- Takes the thrust of a levelling screw under a cast aluminium lug, so that the lug isn't dented.
- The screw ends in a swivelling ball with a flat, 6 mm across, which presses upward and turns against this piece.
- Thrust: 4.5 kN, from a clamping screw beside it, the tracker's weight and a push on the tracker's top.
- The lug is 13 mm thick, but only 10.5 within 11 mm of the clamping screw's axis, where its top is spot-faced. From the ball's axis it is 7.8 mm to the edge of the clamping screw's hole and 8.5 mm to the lug's outer edge.
- Nothing may stand out below the lug, which can be lowered fully.
- Outdoors, wet, rarely moved.
- Four in each tracker, 1,200 a year.

On the ball's flat the thrust makes 4,500 N / 28 mm² = 160 MPa, and the flat turns under it: too much for soft cast aluminium. A disc of 11.1 mm spreads it over 80 mm² inside its chamfer, so the lug sees only 56 MPa.

The disc is 420 stainless, hardened so that the turning ball doesn't score it, and passivated against rust. It is faced and parted from bar of its finished diameter, so the outside needs no turning.

At 3 mm thick it sinks flush into the lug and leaves 10 mm of casting above, or 7.5 mm under the spot face. Its radius of 5.6 mm keeps a wall of about 2 mm to the clamping screw's hole. A 0.5 mm chamfer on the upper rim helps it into its pocket.

The part in OpenSCAD (millimetres):

```openscad
// Jack pad. Hardened; it lies flush in the lug's underside and takes the jack screw's ball.

$fn = 96;

LEAD_IN = 0.5;
PAD_D = 11.112;
PAD_T = 3;

module pad() {
    rotate_extrude()
        polygon([
            [0, 0],
            [PAD_D / 2, 0],
            [PAD_D / 2, PAD_T - LEAD_IN],
            [PAD_D / 2 - LEAD_IN, PAD_T],
            [0, PAD_T]
        ]);
}

pad();
```
